Background: a toy robot's white shoulder armour shows one large black boss and three small black studs on its front. They are decoration, but a child will pick at them.

Requirements, measured from the centre of the large hole (outboard, up):
- The armour has an 11 mm hole at the datum and 4 mm holes at (13.1, 3.6), (8.9, −7.8) and (4.1, −20.2). All run straight fore and aft.
- Its ABS wall is 1.3 mm thick. The inside is part of a sphere of 58.7 mm radius, whose centre lies at (5.5, −5) and well behind.
- Inside, where they meet the spherical wall, a 5.2 mm screw boss stands at (−0.9, −22.3), and a side wall 5.9 mm inboard.
- Boss and studs stand at least 1 mm proud, with no sharp edges.
- Nothing may come off as a small part.
- 100,000 a year.

A separate 3.8 mm stud is just the small part that must not come loose. So boss and studs grow from one carrier that is bonded in from behind and is far larger than any hole. One piece also replaces four at assembly.

I mould it in black ABS, which bonds to the armour and needs no paint.

- The carrier is about 1.2 mm thick and follows the armour's spherical inside, so the bond has an even gap.
- Its outline narrows beside the lower stud to pass the screw boss.
- The studs are 3.8 mm across and 1.2 mm proud with rounded rims. The boss is 10.8 mm across, with a shallow dish and a centre pip. Each has about 0.1 mm of play in its hole.
- The boss is cored from behind, 8 mm across. Left solid, it would be about three times as thick as the carrier and would sink at the face.

CAD program (build123d, mm):

```python
"""Left stud plate."""

from functools import cache
from math import atan2, cos, radians, sqrt, tan
from build123d import *

WALL = 1.3
DRAFT = 1.5  # degrees, on the boss's core
FRONT = 1
PLATE_CROWN, PLATE_CROWN_R = (48, 42, 168), 60
SHOULDER_BOSS, SHOULDER_BOSS_D = (42.5, 173), 10.8
STUDS, STUD_D = [(55.6, 176.6), (51.4, 165.2), (46.6, 152.8)], 3.8
STUD_CARRIER = [(44.4, 150.6, 2), (49, 150.2, 2), (53.3, 164, 3), (58.6, 178.6, 2), (38, 179.4, 3), (37.2, 166.5, 2), (44.4, 163, 2)]


def lean(depth, angle=DRAFT):
    return abs(depth) * tan(radians(angle))


AHEAD = Plane.XZ


def outline(corners, inset=0):
    """A closed wire through corners (u, v) or (u, v, radius), moved inward by inset."""
    points = [Vector(c[0], c[1]) for c in corners]
    turn = 1 if sum(a.cross(b).Z for a, b in zip(points, points[1:] + points[:1])) > 0 else -1
    ends = []
    for k, point in enumerate(points):
        come, go = (point - points[k - 1]).normalized(), (points[(k + 1) % len(points)] - point).normalized()
        bend = atan2(come.cross(go).Z, come.dot(go))
        point += Vector(0, 0, turn).cross(come + go).normalized() * (inset / cos(bend / 2))
        radius = corners[k][2] if len(corners[k]) > 2 else 0
        if radius:
            radius = max(radius - inset * (1 if bend * turn > 0 else -1), 0.2)
            run = radius * tan(abs(bend) / 2)
            ends.append((point - come * run, point + (go - come).normalized() * radius * (1 / cos(bend / 2) - 1), point + go * run))
        else:
            ends.append((point,))
    edges = []
    for here, after in zip(ends, ends[1:] + ends[:1]):
        edges += [Edge.make_three_point_arc(*here)] if len(here) > 1 else []
        edges.append(Edge.make_line(here[-1], after[0]))
    return Wire(edges)


def tiers(plane, corners, *levels):
    """A block on the plane whose outline is set in at each (height, inset)."""
    return Solid.make_loft([plane.offset(height) * outline(corners, inset) for height, inset in levels], ruled=True)


def drafted(plane, corners, start, end, angle=DRAFT, inset=0):
    """A block from height start to end that narrows by the draft angle, or widens if that is negative."""
    return tiers(plane, corners, (start, inset), (end, inset + lean(end - start, angle)))


def turned(plane, profile, at=(0, 0), inset=0):
    """The profile (radius, height) revolved about the plane's normal through at."""
    half = Plane(plane.from_local_coords(at), x_dir=plane.x_dir, z_dir=-plane.y_dir)
    return Solid.revolve(Face(half * outline(profile, inset)), 360, Axis(half.origin, plane.z_dir))


def post(plane, at, d, start, end, angle=0):
    """A round of diameter d at height start that narrows toward end by the draft angle, or widens if that is negative."""
    return turned(plane, [(0, start), (d / 2, start), (d / 2 - lean(end - start, angle), end), (0, end)], at)


def join(*shapes):
    add(list(shapes))


def cut(*shapes):
    add(list(shapes), mode=Mode.SUBTRACT)


def keep(shape):
    add(shape, mode=Mode.INTERSECT)


def plate_crown(way, inset=0):
    x, y, z = PLATE_CROWN
    return Solid.make_sphere(PLATE_CROWN_R - inset, Plane((x, way * y, z), x_dir=(0, way, 0), z_dir=(0, 0, 1)))


def crown_depth(at):
    x, y, z = PLATE_CROWN
    return sqrt(PLATE_CROWN_R**2 - (at[0] - x) ** 2 - (at[1] - z) ** 2) - y


@cache
def make_left_stud_plate():
    """A boss and three studs on one carrier, set into the shoulder plate from inside.

    It is placed as on the robot: the large hole's centre is at x = 42.5, z = 173; +x is outboard, +z up, and the front faces -y."""
    with BuildPart() as part:
        add(drafted(AHEAD, STUD_CARRIER, 10, 20, 0))
        keep(plate_crown(FRONT, WALL + .02))
        top, r = crown_depth(SHOULDER_BOSS), SHOULDER_BOSS_D / 2
        join(turned(AHEAD, [(0, 12), (r + .05, 12), (r - .05, top + 1.5, 1), (r - 2, top + 1.6), (r - 2.4, top + 1), (2, top + 1), (1.6, top + 1.7), (0, top + 1.9)], SHOULDER_BOSS))
        join(*(turned(AHEAD, [(0, 12), (STUD_D / 2 + .05, 12), (STUD_D / 2 - .05, crown_depth(at) + 1.1, 1.2), (0, crown_depth(at) + 1.2)], at) for at in STUDS))
        cut(plate_crown(FRONT, WALL + 1.2))
        cut(post(AHEAD, SHOULDER_BOSS, SHOULDER_BOSS_D - 2.8, 12, top - .3, DRAFT))
    return part.part


result = make_left_stud_plate()
```
